- What it does: keeps two batteries, standing one behind the other on a steel tray, from sliding sideways. One stands on each side of them.
- Datum: the pack's rear face and its middle line.
- Batteries: each 195 mm wide and 130 long, sold to +-2 mm, 20.4 kg together. The faces that guide them lie 100 mm from the middle line.
- Tray: flat 2 mm steel. Its full width ends 223 mm ahead of the datum; beyond that it is only 92 mm wide to each side.
- A sliding stop has feet from 102 to 120 mm off the middle line, which reach up to 41 mm ahead of the datum.
- Load: a sideways bump of 3 g, 600 N on one side.
- Batteries are lowered in from above by hand.
- Yearly need: 40.

Both batteries must touch the rail, but it has to start ahead of the stop's feet and end where the tray narrows. That leaves 41 to 223 mm, and I use 48 to 218: a strip 170 mm long, which overlaps the rear battery by 82 mm and the front one by 88.

It is 3 mm mild steel, cut by laser and welded to the tray along its outer side, so that no weld bead stands in the batteries' way. At 15 mm high, the full 600 N at the top edge bends its foot with 9,000 N mm. The section there is 170 x 3²/6 = 255 mm³, so the stress is 35 MPa.

The upper corners are rounded by 5 mm. The largest battery, 197 mm wide, still has 3 mm of play in all between the two faces.

The part in build123d (millimetres):

```python
"""Battery rail. x runs along it from its middle, 133 mm ahead of the pack's rear face; y runs up from the tray, and z through its thickness."""

from build123d import *

TRAY_LIP = 15
RAIL = (170, TRAY_LIP, 3)


def outline(points, plane=Plane.XY):
    """A closed sketch through points (x, y), or (x, y, corner radius)."""
    with BuildSketch() as sketch:
        Polygon(*[p[:2] for p in points], align=None)
        for x, y, *radius in points:
            if radius:
                fillet(sketch.vertices().sort_by_distance((x, y, 0))[0], radius[0])
    return plane * sketch.sketch


length, high, t = RAIL
with BuildPart() as rail:
    extrude(outline([(-length / 2, 0), (length / 2, 0), (length / 2, high, 5), (-length / 2, high, 5)]), t)

result = rail.part
```
